- Supports an upturned glass while CO2 is blown into it from the centre. The gas must flow back out past the rim.
- Rims of 50 to 100 mm, roughly centred.
- Lies on a flat Ø33 mm flange and turns freely round a Ø16 mm arbor. A cap nut with a Ø21.7 mm face sits 5.1 mm above the flange and keeps the part on.
- The surrounding tray's walls are at least 69 mm from the axis.
- Loads: 200 N spread out, or 100 N at the outer edge.
- Wet, very cold gas, daily dishwasher; always in view.
- 2,000 a year.

A 100 mm rim needs support beyond a 50 mm radius, and the gas needs openings inside it. Six open petals give both, 119 mm across, with 6 mm outer ribs and about 10 mm left to the tray's walls.

Stainless 304 stands the dishwasher. The shape is flat, so it is laser-cut, tumbled and polished, with no tool to pay for.

The spokes beside the hub settle the thickness; they narrow to about 3.6 mm. With 100 N at a petal's edge, two spokes share a lever of 42 mm. At 4.76 mm thick that is about 155 MPa in bending. A 3 mm plate would reach about 390 MPa, past the yield of 304.

The Ø16.3 mm hole turns on the arbor, and 0.34 mm remains under the nut. The hub, Ø34.4 mm, covers the flange. Upper edges are rounded to 0.5 mm for glass and fingers.

The model, in FreeCAD:

```python
"""Rosette. Lies on the flange, free to turn on the arbor; polishing rounds its upper edges."""

import FreeCAD as App
import Part
from FreeCAD import Vector
from math import cos, radians, sin, sqrt

LED_ANGLE = 90
PETALS, PETAL_AT, PETAL_R, RIB, HUB_R = 6, 38, 15.5, 6, 17.2
FLANK_R, FLANK_ANGLE, ROOT_R, CUSP_R, ROSETTE_EDGE = 60, 14, 3, 1, 0.5
ROSETTE_T, ROSETTE_HOLE = 4.76, 16.3  # 3/16 in, for 100 N on one petal


def polar(r, angle, x=0, y=0):
    return Vector(x + r * cos(radians(angle)), y + r * sin(radians(angle)), 0)


def extrude(curves):
    wire = Part.Wire([c.toShape() for c in curves])
    return Part.Face(wire).extrude(Vector(0, 0, ROSETTE_T))


def upright_edges(shape):
    return [
        e
        for e in shape.Edges
        if isinstance(e.Curve, Part.Line) and e.BoundBox.ZLength > ROSETTE_T / 2
    ]


# a round end, two curved flanks and the hub
start = 90 + FLANK_ANGLE
flank_center = polar(PETAL_R - FLANK_R, start, PETAL_AT)
shoulder, middle, foot = [
    polar(FLANK_R, start + a, flank_center.x, flank_center.y) for a in (0, 12.5, 25)
]
shoulder_2, middle_2, foot_2 = [Vector(p.x, -p.y, 0) for p in (shoulder, middle, foot)]
hub = Part.makeCylinder(HUB_R, ROSETTE_T).rotated(Vector(0, 0, 0), Vector(0, 0, 1), 180)
opening = extrude(
    [
        Part.Arc(foot_2, middle_2, shoulder_2),
        Part.Arc(shoulder_2, Vector(PETAL_AT + PETAL_R, 0, 0), shoulder),
        Part.Arc(shoulder, middle, foot),
        Part.LineSegment(foot, foot_2),
    ]
).cut(hub)
roots = [e for e in upright_edges(opening) if e.CenterOfMass.x < HUB_R - 0.1]
opening = opening.makeFillet(ROOT_R, roots)

# the petals' outer arcs meet in cusps
step = 360 / PETALS
petal_r = PETAL_R + RIB
half = radians(step / 2)
cusp_at = PETAL_AT * cos(half) + sqrt(petal_r**2 - (PETAL_AT * sin(half)) ** 2)
plan = []
for i in range(PETALS):
    angle = LED_ANGLE + i * step
    plan.append(
        Part.Arc(
            polar(cusp_at, angle - step / 2),
            polar(PETAL_AT + petal_r, angle),
            polar(cusp_at, angle + step / 2),
        )
    )
rosette = extrude(plan)
rosette = rosette.makeFillet(CUSP_R, upright_edges(rosette))

for i in range(PETALS):
    rosette = rosette.cut(
        opening.rotated(Vector(0, 0, 0), Vector(0, 0, 1), LED_ANGLE + i * step)
    )

rosette = rosette.cut(Part.makeCylinder(ROSETTE_HOLE / 2, ROSETTE_T))
top = max(rosette.Faces, key=lambda f: f.CenterOfMass.z)
rosette = rosette.makeFillet(ROSETTE_EDGE, top.Edges)

result = rosette
Part.show(result)
```
